A gearmotor turns the main wheel of a transfer switch, and this is the gear on its shaft. The wheel has 78 teeth of module 2, is 12 mm wide and has its axis 104 mm from the motor's. We want a reduction of 3.

Heights are from the front face of the plate that the motor hangs on:

- Wheel: 11.2 to 23.2 mm.
- Motor shaft: 12 mm in diameter, up to 27 mm, with a 4 x 4 x 20 mm key at 3 to 23 mm. The key's top is 7.5 mm from the axis.
- Four motor screws on a 44 mm circle; their heads are 8.5 mm across and 5 mm high.
- A bearing bridge for the shaft's end starts at 23.5 mm.

The motor gives 13.9 N m at 21.6 rpm; allow double when it stalls. The gears are greased. Make 600 a year.

A reduction of 3 from 78 teeth means 26 teeth, and their 52 mm pitch circle fits the 104 mm between axes. The teeth are 12 mm wide, level with the wheel's.

A stall puts 27.8 N m / 26 mm = 1.07 kN on a tooth. Over 12 mm at module 2, with a form factor of 0.35, that bends its root with about 130 MPa. C45 takes this without hardening.

Behind the teeth is a hub 28 mm in diameter and 10 mm long. It passes inside the motor's screw heads with almost 4 mm to spare, and the teeth stay 6 mm above them. The hub also has room for an M5 set screw, which presses on the key and stops the pinion from creeping along the shaft. In front, 0.3 mm remains to the bridge.

The keyway's floor is 7.8 mm from the axis, clear of the key's top, so the key drives by its sides and doesn't push the pinion off centre. The blank is turned and reamed, then hobbed on its bore so that the teeth run true.

CAD program (FreeCAD, mm):

```python
"""Pinion. z = 0 is the back of its teeth, 11.2 mm before the front face of the motor's plate; z points away from the motor."""

import math
import FreeCAD as App
import Part
from FreeCAD import Vector

RUN_FIT = 0.05
GEAR_MODULE = 2
PINION_TEETH = 26
GEAR_W = 12
BACKLASH = 0.15
MOTOR_SHAFT = 12
SHAFT_KEY = 4
KEYWAY_W, KEYWAY_RS = SHAFT_KEY + RUN_FIT, (3.5, 7.8)  # the hub's width, D10; the floors in shaft and hub
PINION_HUB_D, PINION_HUB_L = 28, 10


def polar(r, degrees):
    return Vector(r * math.cos(math.radians(degrees)), r * math.sin(math.radians(degrees)), 0)


def gear_outline(teeth):
    """Involute teeth of 20 degrees, one of them on +x."""
    pitch = GEAR_MODULE * teeth / 2
    base, root, tip = pitch * math.cos(math.radians(20)), pitch - 1.25 * GEAR_MODULE, pitch + GEAR_MODULE
    start = max(base, root)

    def involute(r):
        angle = math.acos(min(1, base / r))
        return math.tan(angle) - angle

    def flank(r, tooth, side):
        half = (math.pi * GEAR_MODULE / 2 - BACKLASH) / (2 * pitch) + involute(pitch) - involute(r)
        return polar(r, 360 * tooth / teeth + side * math.degrees(half))

    edges = []
    for k in range(teeth):
        if start > root:
            edges.append(Part.LineSegment(flank(root, k, -1), flank(start, k, -1)).toShape())
        edges.append(Part.Arc(*[flank(r, k, -1) for r in (start, pitch, tip)]).toShape())
        edges.append(Part.LineSegment(flank(tip, k, -1), flank(tip, k, 1)).toShape())
        edges.append(Part.Arc(*[flank(r, k, 1) for r in (tip, pitch, start)]).toShape())
        if start > root:
            edges.append(Part.LineSegment(flank(start, k, 1), flank(root, k, 1)).toShape())
        edges.append(Part.LineSegment(flank(root, k, 1), flank(root, k + 1, -1)).toShape())
    return Part.Face(Part.Wire(edges))


gear = gear_outline(PINION_TEETH).extrude(Vector(0, 0, GEAR_W))
hub = Part.makeCylinder(PINION_HUB_D / 2, PINION_HUB_L, Vector(0, 0, -PINION_HUB_L))
pinion = gear.fuse(hub).removeSplitter()

bore = Part.makeCylinder(MOTOR_SHAFT / 2, 4 * GEAR_W, Vector(0, 0, -2 * GEAR_W))  # reamed H7
keyway = Part.makeBox(KEYWAY_RS[1], KEYWAY_W, 2 * GEAR_W, Vector(0, -KEYWAY_W / 2, -GEAR_W))
screw = Part.makeCylinder(5 / 2, PINION_HUB_D, Vector(0, 0, -PINION_HUB_L / 2), Vector(1, 0, 0))  # tapped M5, over the key
pinion = pinion.cut(bore).cut(keyway).cut(screw).removeSplitter()

result = pinion
Part.show(result)
```
